- Pushes a tape cartridge out of a sleeve and carries the hook that pulls it in. Datum, drawn in: x from the mouth, y down from the sleeve's top, z from its flank.
- Cartridge: rear face x 104, middle y 56.5; push 30 N.
- Guide rod: 6 mm, y 121, z 27.8, in two bushes 8 x 6 long.
- Lead screw: y 119, z 10. Its nut is 10 mm across, flange face at x 138, with 2.2 screws at (y, z) 112.8, 16.4 and 123.8, 17.8; 65 N at stall.
- Hook: 1.5 thick at z 21.5, on a 3 mm pin at x 119, y 104; pull 20 N. Its 3.5 mm spring lies along x at y 96, from x 106.5. The tail reaches down to y 121.3, and its end is bent over as a tab to z 17.6; when the hook swings 26.5 degrees aside, the tab comes back to x 121.3.
- Optical switch: 3 mm slot at z 21.5, x 129 to 135.5, open downward from y 76.
- Stroke: 114.5 forward to a wall at x 2.6, 1 back to a plate at x 146.5.
- 6,000 a year, no lubrication.

The push acts 64.5 mm from the rod, so 30 N twists the carriage with 1.9 N m. I set the two bushes as far apart as the stroke allows, 27.4 mm over their ends, which leaves 71 N on each. Their seat is reamed to 7.95 mm in one pass, so they line up and press in.

It is an acetal moulding, drawn along the screw. Two cheeks about 2.4 mm thick hold the hook in a slot that narrows from 2.1 mm at the rear to 1.8 mm at the pin. In front they close into the pusher, which reaches up to y 52, past the cartridge's middle. A 2.2 mm web stiffens the pusher from behind and runs on as the flag for the optical switch; there its draft has thinned it to 1.8 mm, which leaves 0.6 mm free on each side.

Ribs tie the nut's boss to the rod's boss, because the screw pulls 17.8 mm to one side of the rod. A ring 13 mm across and 0.4 mm high in front of the nut's boss meets the wall and ends the stroke in line with the screw.

CAD program (CadQuery, mm):

```python
"""Carriage. Two cheeks round the hook, closed in front by the pusher, whose web runs on as the sensor's flag; ribs tie the bosses of the nut and the guide bushes together."""

import cadquery as cq

WALL = 2.5
DRAFT = 0.5
SMALL_PILOT_D = 1.75
LEAD_IN = 0.3
HEIGHT = 130
CHANNEL_X = WALL
PLATE_X = 146.5
SCREW_AT = (119, 10)
ROD_AT = (121, 27.8)
GUIDE_SEAT_D = 7.95
STROKE = (-1, 114.5)
PUSHER_X, PUSHER_Y, CARRIAGE_Y, CHEEK_X = 104, 52, (84, 108.5), 136  # the pusher reaches past the cartridge's middle
STOP_RING_D, STOP_RING_H = 13, 0.4
BOSS_X, NUT_X = CHANNEL_X + 0.1 + STOP_RING_H + STROKE[1], 138
NUT_D = 10
NUT_BOSS_D = 14
ROD_BOSS_D = 11.4
NUT_EARS = [(112.8, 16.4), (123.8, 17.8)]
TIE_RIBS, TIE_RIB_T, TAIL_ROOM = (114, 121.8), 2.2, (124, 114, 17.2)
FLAG_Y, WEB_T, WEB_CORNERS = 78, 2.2, [(112.5, 69.5), (121, 77.8)]
HOOK_AT = (119, 104)
HOOK_Z = 21.5
HOOK_T = 1.5
HOOK_PLAY = 0.2
PIN_D = 3
HOOK_SPRING_Y = 96
HOOK_SPRING_D = 3.5
ROD_BOSS_END = PLATE_X + STROKE[0]


def oblong(y0, y1, z0, z1, start, end):
    """A block drawn out along x; it narrows from start to end by the draft angle."""
    return (
        cq.Workplane("YZ", origin=(start, 0, 0))
        .center((y0 + y1) / 2, (z0 + z1) / 2)
        .rect(y1 - y0, z1 - z0)
        .extrude(end - start, taper=DRAFT)
    )


def discs(d, centres, start, end, angle=DRAFT):
    """Round bosses or bores along x; they narrow from start to end by the angle."""
    return (
        cq.Workplane("YZ", origin=(start, 0, 0))
        .pushPoints(centres)
        .circle(d / 2)
        .extrude(end - start, taper=angle)
    )


def lead_in(centre, mouth, inward, d, size=0.4):
    """A 45 degree chamfer at the mouth of a bore."""
    return discs(d + 2 * size, [centre], mouth, mouth + inward * (size + 0.1), 45)


def hook_slot():
    """The room for the hook between the cheeks, with the tunnel for its spring; it is open to the rear."""
    half = HOOK_T / 2 + HOOK_PLAY + 0.1
    blade = oblong(CARRIAGE_Y[0] + WALL, TAIL_ROOM[1], HOOK_Z - half, HOOK_Z + half, CHEEK_X, PUSHER_X + WALL)
    return blade.union(discs(HOOK_SPRING_D + 0.8, [(HOOK_SPRING_Y, HOOK_Z)], CHEEK_X, PUSHER_X + WALL))


def tail_slot():
    """The room for the hook's tail and tab between the two bosses; it is open to the front."""
    x, y, z = TAIL_ROOM
    return oblong(y - 0.4, HEIGHT, z, HOOK_Z + HOOK_T / 2 + HOOK_PLAY + 0.1, BOSS_X - 1, x)


def behind_pusher():
    return oblong(PUSHER_Y - 5, CARRIAGE_Y[0], HOOK_Z - 8, HOOK_Z + 8, CHEEK_X, PUSHER_X + WALL)


low, high = HOOK_Z - HOOK_T / 2 - HOOK_PLAY - WALL, HOOK_Z + HOOK_T / 2 + HOOK_PLAY + WALL
root, edge = PUSHER_X + WALL, CARRIAGE_Y[0] + 1

web = (
    cq.Workplane("XY", origin=(0, 0, low))
    .polyline([(root, PUSHER_Y), (WEB_CORNERS[0][0], PUSHER_Y), *WEB_CORNERS, (CHEEK_X, FLAG_Y), (CHEEK_X, edge), (root, edge)])
    .close()
    .extrude(high - low)
    .intersect(oblong(PUSHER_Y + 0.3, edge, HOOK_Z - WEB_T / 2, HOOK_Z + WEB_T / 2, root, CHEEK_X))
)

carriage = (
    oblong(PUSHER_Y, CARRIAGE_Y[1], low, high, BOSS_X, PUSHER_X)
    .union(oblong(CARRIAGE_Y[0] - 1, TIE_RIBS[0] + TIE_RIB_T, low, high, BOSS_X, CHEEK_X))
    .cut(behind_pusher())
    .union(web)
)

# The nut's boss with the ring that ends the stroke, the guide's boss, and the ribs between them
carriage = (
    carriage
    .union(discs(NUT_BOSS_D, [SCREW_AT], BOSS_X, NUT_X))
    .union(discs(STOP_RING_D, [SCREW_AT], BOSS_X, BOSS_X - STOP_RING_H, 0))
    .union(discs(5, NUT_EARS, BOSS_X, NUT_X))
    .union(discs(ROD_BOSS_D, [ROD_AT], BOSS_X, ROD_BOSS_END))
    .union(oblong(TIE_RIBS[0], ROD_AT[0], high - WALL, high, BOSS_X, CHEEK_X))
)
for y in TIE_RIBS:
    carriage = carriage.union(oblong(y, y + TIE_RIB_T, SCREW_AT[1] + 3, high - 0.2, BOSS_X, CHEEK_X))

carriage = (
    carriage
    .cut(hook_slot())
    .cut(tail_slot())
    .cut(discs(NUT_D + 0.4, [SCREW_AT], NUT_X, BOSS_X - STOP_RING_H))
    .cut(lead_in(SCREW_AT, NUT_X, -1, NUT_D + 0.4))
    .cut(discs(GUIDE_SEAT_D, [ROD_AT], ROD_BOSS_END, BOSS_X, 0))
)
for mouth, inward in ((BOSS_X, 1), (ROD_BOSS_END, -1)):
    carriage = carriage.cut(lead_in(ROD_AT, mouth, inward, GUIDE_SEAT_D, LEAD_IN))

# Cored holes for thread-forming screws
for ear, end in zip(NUT_EARS, (BOSS_X, TAIL_ROOM[0])):
    carriage = carriage.cut(discs(SMALL_PILOT_D + 0.05, [ear], NUT_X, end))

pin = cq.Workplane("XY", origin=(0, 0, low - 1)).moveTo(*HOOK_AT).circle(PIN_D / 2).extrude(high - low + 2)

result = carriage.cut(pin)
```
